- Joins a landing gear's crossbar to a collar on its leg.
- Datum: the joint's pivot; z along the bar, toward its middle.
- Bar: tube, 12 mm outside and 9 mm inside. It starts at z = 10 and has a 3.1 mm cross hole at z = 17.
- Collar: two ears, 4 mm apart and 12 mm high, with a 3.1 mm hole at the pivot. They reach 4.5 mm past it toward the bar. The bar meets them 16° off square.
- The leg's surface is 8.5 mm behind the pivot.
- Worst load: 190 N straight down at the pivot, from a snagged tether and a hung hose. The pivot bolt leans 30° from level, so 95 N acts along it and 165 N across it.
- Rain and wash water.
- 400 a year.

Most of this part is round, so it is turned from 6061 bar; the tongue is then milled and the two parallel holes are drilled in a jig.

The 3 mm tongue leaves 1 mm in the collar's gap, so the ears can close and grip the leg before they pinch it. It is 10 mm wide. The 95 N along the bolt bends it over the 8 mm to the shoulder: 760 N·mm / 15 mm³ = 51 MPa. The 165 N across the bolt adds 1,320 / 50 = 26 MPa, so 77 MPa in all, well within 6061-T6.

The shoulder stands at z = 8 because the ears meet the bar at 16°. Their corners then reach z = 6 and still clear it.

Behind the shoulder a 15 mm sleeve takes the bar in a 12.1 mm bore, 15 mm deep, with a 2 mm floor. A cross bolt at z = 17 holds the bar, so it can be replaced.

CAD program (CadQuery, mm):

```python
"""Bar end. z along the crossbar from the pivot."""

import cadquery as cq

BAR_D = 12
BAR_END_D, BAR_END_TONGUE, BAR_END_EYE, BAR_END_FROM, BAR_END_FLOOR, BAR_END_TO, BAR_END_BOLT = 15, 3, 4.5, 8, 10, 25, 17


def half_section(profile):
    """The section of a round piece from (diameter, z) points."""
    return cq.Workplane("XZ").polyline([(d / 2, z) for d, z in profile]).close()


BAR_END_HOLES = [(0, z) for z in (0, BAR_END_BOLT)]
BAR_END_OUTSIDE = [(2 * BAR_END_EYE - 3, -BAR_END_EYE), (2 * BAR_END_EYE + 1, 2 - BAR_END_EYE), (2 * BAR_END_EYE + 1, BAR_END_FROM - 2.5), (BAR_END_D, BAR_END_FROM), (BAR_END_D, BAR_END_TO - 0.5), (BAR_END_D - 1, BAR_END_TO)]

end = half_section([(0, -BAR_END_EYE), *BAR_END_OUTSIDE, (0, BAR_END_TO)]).revolve(360, (0, 0, 0), (0, 1, 0))
end = end.cut(
    cq.Workplane("XY", origin=(0, 0, BAR_END_FROM))
    .pushPoints([(0, s * (BAR_END_TONGUE + BAR_END_D) / 2) for s in (1, -1)])
    .rect(BAR_END_D, BAR_END_D)
    .extrude(-BAR_END_D)
)
end = end.cut(
    cq.Workplane("XY", origin=(0, 0, BAR_END_FLOOR))
    .circle((BAR_D + 0.1) / 2)
    .extrude(BAR_END_TO - BAR_END_FLOOR)
)
end = end.cut(
    cq.Workplane("XZ")
    .pushPoints(BAR_END_HOLES)
    .circle(3.1 / 2)
    .extrude(BAR_END_D / 2, both=True)
)

result = end
```
